Visitors push the two cameras on a robot's deck, and the 1.2 mm sheet can't take the posts' bending. This piece lies under the deck and spreads it. Datum: midway between the posts; x rearward, in mm.

- Posts: 9 across, at y ±89, on the deck; M5 screws from below.
- Computer box: two M4 screws from above, at x 65, y ±107, reaching 5.8 below the deck. They need threads here.
- Load: 30 N on one camera, any level direction, 127 above the deck.
- Front wall's flange, under the deck's edge: ends at x 1, except for notches 22 wide round the posts that reach forward to x -8.5.
- Side ledges: inner edges at y ±114.
- Motor leads pass 8.9 below the deck.
- 200 a year.

The push makes 30 N x 127 mm = 3.8 N m at the deck. I pass it to the other post and to the box's screws with one flat U of 6 mm aluminium 6061-T6, laser-cut, drilled and tapped. Six millimetres also gives the M4 screws nearly 6 mm of thread, and stays 2.9 mm above the motor leads.

A 20 mm wide bar joins the posts; it starts at x 2, just behind the wall's flange. Two 28 mm wide legs run back to the box's screws and end 6 mm beyond them. Over that 65 mm lever a push fore or aft costs the screw on that side only about 60 N. The legs stay 1 mm inside the ledges.

At each post a lug of 15 x 18 mm reaches forward into the notch. The section through its 5.5 mm hole is the weakest: 12.5 mm wide, 75 mm³, so 51 MPa. Corners are rounded to 3 mm.

CAD program (CadQuery, mm):

```python
"""Post yoke. Under the deck, it takes a push on a camera to the other post and to the box.

The origin lies level with the yoke's underside, 24 behind the brief's datum: the posts are at x -24 here.
"""

import cadquery as cq

SIDES = (-1, 1)  # left, right
CLEAR = {3: 3.4, 4: 4.5, 5: 5.5, 6: 6.6}  # clearance holes, ISO 273
FRONT = -40
SHELF = 17  # the walls' top flanges, which carry the deck
BOX_X = (27, 199)
BOX_MID = sum(BOX_X) / 2
BOX_SCREWS = [(BOX_MID + a * 72, b * 107) for a in SIDES for b in SIDES]
POST_X = -24
POST_Y = 89
YOKE_T, YOKE_BAR, YOKE_LEG, YOKE_LUG = 6, 20, 28, (15, 18)
YOKE_SCREWS, YOKE_EDGE = BOX_SCREWS[:2], 6  # it ends so far beyond the front box screws

front, (rear, half) = FRONT + SHELF + 1, (v + YOKE_EDGE for v in YOKE_SCREWS[1])
posts = [(POST_X, side * POST_Y) for side in SIDES]

gap = cq.Workplane("XY", origin=(front + YOKE_BAR, 0, 0)).box(
    rear - front, 2 * (half - YOKE_LEG), YOKE_T, centered=(False, True, False)
)
lugs = cq.Workplane("XY").pushPoints(posts).rect(*YOKE_LUG).extrude(YOKE_T)

yoke = (
    cq.Workplane("XY", origin=(front, 0, 0))
    .box(rear - front, 2 * half, YOKE_T, centered=(False, True, False))
    .cut(gap)
    .union(lugs)
    .edges("|Z")
    .fillet(3)
    .faces(">Z")
    .workplane(origin=(0, 0, 0))
    .pushPoints(posts)
    .hole(CLEAR[5])
    .faces(">Z")
    .workplane(origin=(0, 0, 0))
    .pushPoints(YOKE_SCREWS)
    .hole(4)  # M4
)

result = yoke
```
